A coupling hub sits on a motor shaft, and this small part keeps it from creeping off the end.

Zero is the floor of a round recess in the hub's front; forward is positive. The recess is 26 mm across and 5.5 deep, and a pulley closes it, so nothing may stand out. The hub's bore is 19 mm. The shaft ends 0.5 mm behind zero and has an M6 thread, 15 deep. The screw is an M6 × 16 with a 90° countersunk head, 13.44 across.

The part must press on the hub and never on the shaft. The hub is already tight on the shaft, so the load is the screw's own pull plus brief pushes of 80 N. Coolant may reach it. Make 5,000 a year.

A plain thick disc is enough. It is turned, drilled and countersunk in one go from free-cutting 11SMnPb30 bar, parted off, faced on the back and zinc plated.

Its outside is 25 mm, which drops into the recess with 0.5 mm all round and still overlaps the 19 mm bore by about 3 mm on each side. That ring is where it presses on the hub. Over the shaft it spans free, since the shaft ends 0.5 mm lower.

The thickness of 5 mm comes from the screw and the recess. The countersink takes 3.4 mm and leaves 1.6 mm of straight hole below, so the head cannot pull through. The front then lies 0.5 mm behind the pulley. The screw reaches 10.5 mm into the shaft, short of the thread's end, so it clamps before it bottoms.

The model, in OpenSCAD:

```openscad
// End washer.

$fn = 96;

ring_edge = 0.3;
end_washer_d = 25;
end_washer_t = 5;
end_sink_d = 13.44;  // countersunk for ISO 10642 M6
clear_6 = 6.6;

module washer() {
    r = end_washer_d / 2;
    hole_r = clear_6 / 2;
    sink_r = end_sink_d / 2;
    sink_depth = sink_r - hole_r;  // 90 degree countersink

    rotate_extrude()
        polygon([
            [hole_r, 0],
            [r - ring_edge, 0],
            [r, ring_edge],
            [r, end_washer_t - ring_edge],
            [r - ring_edge, end_washer_t],
            [sink_r, end_washer_t],
            [hole_r, end_washer_t - sink_depth]
        ]);
}

washer();
```
